On the outer side of each hip drive of a walking exoskeleton, a cover must close the output bearing and keep its outer ring in place against up to 0.9 kN of outward gear thrust. Take the cheek's outer face as datum. The cheek has a recess 70.2 across and 2.5 deep, with three M3 threads on a 62.5 circle. A shim ring, 45 x 55, lies on the bearing's outer ring with its face 2.5 below the datum. The inner ring and a hollow shaft of 26 bore turn 3 below it. Inside the shaft stands a fixed post, 10 in diameter, whose end lies 5 below the datum and has an M5 thread; the cover must be tied to it. Up to 10 mm may stand proud outside. The machine is used indoors, and 120 covers are needed a year.

Only the still ring may be touched, and the post must be reached through the turning shaft. The cap is milled from 7075 as a disc 70 across and 2.5 thick, which fills the recess and ends flush at its rim. A relief 50 across and 0.5 deep leaves a narrow land that presses the shim, and widens the gap to the turning ring from 0.5 to 1 mm.

A boss 16 across reaches 5 mm in and meets the post's end, with 5 mm of air to the shaft's bore all round. An M5 screw through the middle ties cap and post, so the thrust does not rest on three M3 screws alone. All heads are countersunk.

Outside, a hub 26 across and 7 high takes the centre screw's head; its height is a free choice. The rim, boss and relief are cut from inside, then the cap is turned over for the hub. It is anodised.

The part in FreeCAD (millimetres):

```python
"""Hip cap."""

import math
import FreeCAD as App
import Part
from FreeCAD import Vector

Z = Vector(0, 0, 1)


def sin(angle):
    return math.sin(math.radians(angle))


def cos(angle):
    return math.cos(math.radians(angle))


def circle_of(count, d, z, first=45):
    return [Vector(d / 2 * cos(a), d / 2 * sin(a), z) for a in (first + 360 * k / count for k in range(count))]


CLEAR = {3: 3.4, 4: 4.5, 5: 5.5, 6: 6.6, 8: 9.0}
LEAD_IN = 0.5
CAP_D, CAP_T, CAP_CIRCLE, CAP_BOSS, HUB_RISE = 70, 2.5, 62.5, 5, 7
CAP_SCREWS = circle_of(3, CAP_CIRCLE, 0, 0)


def disc(d, z0, z1):
    return Part.makeCylinder(d / 2, z1 - z0, Vector(0, 0, z0))


def turned(profile):
    """Revolves (radius, z) corners about z, closed along the axis."""
    corners = profile + [(0, profile[-1][1]), (0, profile[0][1]), profile[0]]
    section = Part.Face(Part.makePolygon([Vector(r, 0, z) for r, z in corners]))
    return section.revolve(Vector(0, 0, 0), Z, 360)


def drill(shape, seats, d, depth):
    return shape.cut([Part.makeCylinder(d / 2, depth, p - Vector(0, 0, depth)) for p in seats])


def countersink(shape, seats, d, mouth):
    depth = (mouth - d) / 2
    return shape.cut([Part.makeCone(d / 2, mouth / 2, depth, p - Vector(0, 0, depth)) for p in seats])


def flush_holes(shape, seats, size, depth):
    """For ISO 10642 heads."""
    shape = drill(shape, seats, CLEAR[size], depth)
    return countersink(shape, seats, CLEAR[size], 2.24 * size)


rise = HUB_RISE

cap = turned([(CAP_D / 2 - LEAD_IN, -CAP_T), (CAP_D / 2, LEAD_IN - CAP_T), (CAP_D / 2, 0)])
cap = cap.cut(disc(50, -CAP_T, 0.5 - CAP_T))  # only the outer ring is pressed
cap = cap.fuse(disc(16, -CAP_BOSS, 0)).removeSplitter()
cap = cap.fuse(turned([(13, 0), (13, rise - 1), (12, rise)])).removeSplitter()
cap = flush_holes(cap, CAP_SCREWS, 3, CAP_T)
cap = flush_holes(cap, [Vector(0, 0, rise)], 5, CAP_BOSS + rise)

result = cap.removeSplitter()
Part.show(result)
```
